- Upper half of a toy robot's pelvis. It closes the hip bearings and carries the rocker that links the legs.
- Datum: middle of the hip axle. x is sideways, y back, z up.
- Hip plate: below z = 0, 49.2 mm wide, y = -12.5 to 16.5, with screw bosses at (0, -8.8) and (0, 6.7).
- Steel axle 5 mm at y = 0 and rod 4 mm at y = 12, both along x, half in each piece.
- Hip cranks: sleeves on the axle from x = ±9 outward, 10 mm across where they pass through this piece's end walls, with 5 mm balls at x = ±10.5, z = 11, swinging ±15° about the axle.
- Rocker: turns about z on the datum, underside z = 9.6, 3.4 mm thick, bore 6.55 mm.
- Two springs, 5 mm outside, along x at y = 12, z = 11, from x = ±1.5 to ±13.5.
- Torso: rests on this piece at x = ±21.4 and beyond, z = 7.5.
- Motor leads: 3.4 mm wide ways at both ends, y = -8.6, open from above.
- Worst load: 400 N on the rocker's pivot, along y.
- 100,000 a year.

The 400 N on the rocker's pivot shapes this piece. It is moulded in ABS, with bearings, pedestal and spring seats in one.

The pivot is 6.4 mm across and stands on a pedestal of 8.2 mm that ends at z = 9.5. The load acts 1.8 mm above that: 720 N mm / 25.6 mm³ = 28 MPa, against about 40 MPa at yield. Two ribs brace the pedestal up to z = 8. A screw into the pivot keeps the rocker on.

In front, the cap narrows to 15.4 mm so that it can go down between the cranks' balls. Behind them it widens again and covers the rod. End walls 3.3 mm thick at the foot and 3.1 mm at the top rise to z = 7.5 and carry the torso.

The half bores lie on the split, so axle and rod drop in before the cap closes. The springs' cradles are open at the top, and the front corners are cut away over the leads.

The model, in CadQuery:

```python
"""Hip cap."""

import math
import cadquery as cq


def tan(degrees):
    return math.tan(math.radians(degrees))


WALL, THIN = 1.6, 1.4
DRAFT, RIB_DRAFT = 1.5, 0.6  # of walls, of ribs
SCREW_HEAD = 4.4
PILOT = 1.84
CLEAR = 2.5
HIP_END = 24.6
HIP_FRONT = -12.5
HIP_BACK = 16.5
HIP_TOP = 7.5
HIP_WALL = 3.4
HIP_SCREWS, LEAD_Y, LEAD_WAY = [(0, -8.8), (0, 6.7)], -8.6, 3.4  # a motor lead is laid from above into a notch that the cap leaves open
AXLE_D = 5
SLEEVE_D = 10
CRANK_X = 9
CRANK_T = 3
LINK_Y = 12
ROD_D = 4
FINGER = 11
BALL_D = 5
ROCKER_T = 3.4
TAIL_Y = 12
TAIL_W = 3
ROCKER_Z, ROCKER_PIVOT, PEDESTAL_D = FINGER - 1.4, 6.4, 8.2  # the rocker's underside, and what it turns on
BALL_X = CRANK_X + CRANK_T / 2
CENTRING = {"outer": 5, "fitted_length": 12}  # the two springs that bring the rocker back to its middle


def drafted(x0, x1, y0, y1, z0, z1, draft):
    """A block with the given outline at z0, growing by its draft toward z1."""
    (low, a), (high, b) = sorted([(z0, 0), (z1, abs(z1 - z0) * tan(draft))])
    return (
        cq.Workplane("XY", origin=((x0 + x1) / 2, (y0 + y1) / 2, low))
        .rect(x1 - x0 + 2 * a, y1 - y0 + 2 * a)
        .workplane(offset=high - low)
        .rect(x1 - x0 + 2 * b, y1 - y0 + 2 * b)
        .loft(ruled=True)
    )


def turned(at, profile):
    """A profile of (radius, height) revolved about a vertical axis."""
    return (
        cq.Workplane("XZ", origin=(*at, 0))
        .polyline(profile)
        .close()
        .revolve(360, (0, 0, 0), (0, 1, 0))
    )


def rod(y, d, reach):
    """A cylinder along x, on the split."""
    return cq.Workplane("YZ", origin=(0, y, 0)).circle(d / 2).extrude(reach, both=True)


inner, seat, r = HIP_END - HIP_WALL, ROCKER_Z - 0.1, CENTRING["outer"] / 2 + 0.2
wall_x, front, top = TAIL_W / 2 + CENTRING["fitted_length"], LEAD_Y + LEAD_WAY / 2, seat + ROCKER_T + 0.3
waist = BALL_X - BALL_D / 2 - 0.3  # the cap goes down between the cranks' balls

# plate
half = [(waist, HIP_FRONT), (waist, 6.4), (inner, 6.4), (inner, front), (HIP_END, front), (HIP_END, HIP_BACK)]
body = (
    cq.Workplane("XY")
    .polyline(half + [(-x, y) for x, y in reversed(half)])
    .close()
    .extrude(WALL)
    .edges("|Z and >Y")
    .fillet(1)
)

# end walls
end_wall = drafted(inner + 0.05, HIP_END - 0.05, front + 0.05, HIP_BACK - 1.05, 0.5, HIP_TOP, -1)
body = body.union(end_wall).union(end_wall.mirror("YZ"))

# cradle of a centring spring
cradle = drafted(wall_x - 3.5, wall_x + THIN, TAIL_Y - r - THIN, TAIL_Y + r + THIN, FINGER + 2, 0.5, RIB_DRAFT)
body = body.union(cradle).union(cradle.mirror("YZ"))

# ribs, and bosses of axle and cross rod
long_rib = drafted(3.4 - WALL / 2, 3.4 + WALL / 2, HIP_FRONT + WALL + 0.4, LINK_Y, 8, 0.5, RIB_DRAFT)
body = body.union(long_rib).union(long_rib.mirror("YZ"))
body = body.union(rod(0, AXLE_D + 2 * WALL, waist - 0.1)).union(rod(LINK_Y, ROD_D + 3, inner + 1))

# pedestal and pivot of the rocker
body = body.union(turned((0, 0), [
    (0, 0.5),
    (PEDESTAL_D / 2 + (seat - 0.5) * tan(RIB_DRAFT), 0.5),
    (PEDESTAL_D / 2, seat),
    (ROCKER_PIVOT / 2 - tan(0.5), seat),
    (ROCKER_PIVOT / 2 - (top - seat + 1) * tan(0.5), top),
    (0, top),
]))

# seats of the centring springs, open at the top
spring = (
    cq.Workplane("XY", origin=(wall_x - 2.5, TAIL_Y, FINGER + 4.5))
    .box(5, 2 * r, 9 + 2 * r)
    .edges("|X")
    .fillet(0.49 * 2 * r)
)
body = body.cut(spring).cut(spring.mirror("YZ"))

# hole for a tapping screw, with a lead-in
floor = seat - 3.4
body = body.cut(turned((0, 0), [
    (0, top + 0.2),
    (PILOT / 2 + 0.5, top + 0.2),
    (PILOT / 2, top - 0.3),
    (PILOT / 2 - (top - floor) * tan(RIB_DRAFT), floor),
    (0, floor),
]))

# screws that hold the cap
body = body.cut(cq.Workplane("XY", origin=(0, 0, -1)).pushPoints(HIP_SCREWS).circle(CLEAR / 2).extrude(4))
head = (SCREW_HEAD + 0.3) / 2
body = body.cut(turned(HIP_SCREWS[1], [(0, WALL), (head, WALL), (head + (5 - WALL) * tan(RIB_DRAFT), 5), (0, 5)]))

# all that lies behind the parting
body = body.cut(cq.Workplane("XY", origin=(0, 0, -10)).box(60, 60, 20))

# hollows under the pedestal and the cradles
core_top = seat - 4.8
body = body.cut(turned((0, 0), [
    (0, -1),
    (1.9 + (core_top + 1) * tan(DRAFT), -1),
    (1.9, core_top),
    (0, core_top),
]))
pocket = drafted(wall_x - 2.1, wall_x, TAIL_Y - r, TAIL_Y + r, FINGER - r - THIN, -1, RIB_DRAFT)
body = body.cut(pocket).cut(pocket.mirror("YZ"))

# seats of axle and cross rod, and the bores that back the cranks' sleeves under a blow, all on the split
body = body.cut(rod(LINK_Y, ROD_D, 30)).cut(rod(0, AXLE_D, CRANK_X))
sleeve = cq.Workplane("YZ", origin=(inner - 1, 0, 0)).circle((SLEEVE_D + 0.5) / 2).extrude(HIP_WALL + 2)
body = body.cut(sleeve).cut(sleeve.mirror("YZ"))

result = body
```
